- The fork that joins a cart's driven wheel to its steering shaft.
- Datum: the wheel's centre. The wheel is 203 mm in diameter and 50 mm wide. Its fixed axle has shoulders 84 mm apart, then M12 ends with two flats 10 mm apart, which must not turn under 15 N m.
- The hollow steel shaft stands above on the vertical axis, with a 24 mm spigot, 6 mm long, under a 36 mm collar.
- A fixed cover begins 123.5 mm up. Under the fork's top hangs a cable guard 9 mm deep, on two M4 screws 54 mm apart lengthwise.
- The wheel's plug, 11 mm thick, is tied to one side, 68.5 mm up.
- Worst load: 500 N upward and 300 N sideways, both at the floor.
- The wheel must come out downward. 240 a year.

Between the tyre's top at 101.5 mm and the cover at 123.5 mm there must be a cable guard and the fork's own roof. A 6 mm plate with its underside at 115.5 mm fits, leaving 5 mm between guard and tread. So the yoke is one strip of S235, laser-cut and bent to a U with legs 84 mm apart.

The roof is loaded most. Half the side load's moment, 33 N m, and 11 N m from the weight meet beside the shaft's hole. There the 24.2 mm hole and two M4 threads leave 38 mm of width, and the stress is about 195 MPa of 235, without counting the collar welded on top. The roof therefore stays 70 mm wide, while the legs taper to 40 mm at the axle.

Open slots, 10.3 mm wide, hold the axle's flats against turning and let the wheel drop out once its nuts are loose. A pair of 6 mm holes in each leg takes the plug's tie on either side.

The model, in build123d:

```python
"""Yoke. About the wheel's centre. The axle's flats sit in the open slots."""

from collections import namedtuple
from build123d import *

WHEEL_D = 203
AXLE_Z = WHEEL_D / 2
AXLE_FLATS = 10
INLINE_D = 11
TIE_Z = 170
TIE_HOLE_D = 6
YOKE_T, YOKE_R, YOKE_GAP, YOKE_SHOULDER, YOKE_W, YOKE_TIP_W, YOKE_PAST, YOKE_Z = 6, 6, 84, 16, 70, 40, 22, 217
SHIELD_BOLT_X = 27
SPIGOT_D = 24
Y = Vector(0, 1, 0)
Z = Vector(0, 0, 1)
UP = (Align.CENTER, Align.CENTER, Align.MIN)
PITCH = {3: 0.5, 4: 0.7, 5: 0.8, 6: 1, 8: 1.25, 10: 1}
Drilled = namedtuple("Drilled", "at along d depth thread", defaults=[0])
YOKE_TAPS = [Drilled((i * SHIELD_BOLT_X, 0, YOKE_Z + YOKE_T - AXLE_Z), -Z, 4, YOKE_T + 3, YOKE_T + 2) for i in (1, -1)]


def outline(points, plane=Plane.XY):
    """A face through corners (x, y) or (x, y, radius)."""
    with BuildSketch(plane) as face:
        Polygon(*[p[:2] for p in points], align=None)
        for x, y, r in (p for p in points if len(p) == 3):
            fillet(face.vertices().sort_by_distance((x, y, 0))[0], r)
    return face.sketch


def bent(line, t, r, plane):
    """The section of a sheet with its bends; line is the face that has the metal on its left."""
    line = [Vector(*p) for p in line]
    ways = [(b - a).normalized() for a, b in zip(line, line[1:])]
    near, far = [], []
    for k, p in enumerate(line):
        sides = ways[max(k - 1, 0):k + 1]
        q = p + Z.cross(sides[0] + sides[-1]) * t / (1 + sides[0].dot(sides[-1]))
        turn = sides[0].cross(sides[-1]).Z
        near.append((p.X, p.Y, *([r + t if turn > 0 else r] if turn else [])))
        far.append((q.X, q.Y, *([r if turn > 0 else r + t] if turn else [])))
    return outline(near + far[::-1], plane)


def pin(at, along, d, length, mode=Mode.ADD):
    with Locations(Plane(at, z_dir=along)):
        Cylinder(d / 2, length, align=UP, mode=mode)


def pierce(at, along, d, depth):
    pin(at, along, d, depth, Mode.SUBTRACT)


def drill(holes):
    for h in holes:
        d = h.d - PITCH[h.d] if h.thread else h.d
        pierce(h.at, h.along, d, h.depth)
        if h.thread:
            pierce(h.at, h.along, h.d, h.thread)
        with Locations(Plane(Vector(h.at) + h.along * h.depth, z_dir=h.along)):
            Cone(d / 2, 0, 0.3 * d, align=UP, mode=Mode.SUBTRACT)


under, leg, slot = YOKE_Z - AXLE_Z, YOKE_GAP / 2, AXLE_FLATS / 2 + 0.15
half = [(leg - YOKE_SHOULDER, under), (leg, under - YOKE_SHOULDER), (leg, -YOKE_PAST)]
side = [(YOKE_W / 2, under + YOKE_T), (YOKE_W / 2, under - 45), (YOKE_TIP_W / 2, 0), (YOKE_TIP_W / 2, -YOKE_PAST, 8), (slot, -YOKE_PAST, 2), (slot, 6, 1.5)]
with BuildPart() as part:
    extrude(bent([(-y, z) for y, z in half[::-1]] + half, YOKE_T, YOKE_R, Plane.YZ), YOKE_W / 2, both=True)
    extrude(outline(side + [(-p[0], *p[1:]) for p in side[::-1]], Plane.XZ), YOKE_GAP, both=True, mode=Mode.INTERSECT)
    pierce((0, 0, under), Z, SPIGOT_D + 0.2, YOKE_T)
    for i in (1, -1):
        pierce((i * (INLINE_D / 2 + 2), -YOKE_GAP, TIE_Z - AXLE_Z), Y, TIE_HOLE_D, 2 * YOKE_GAP)
    drill(YOKE_TAPS)

result = part.part
```
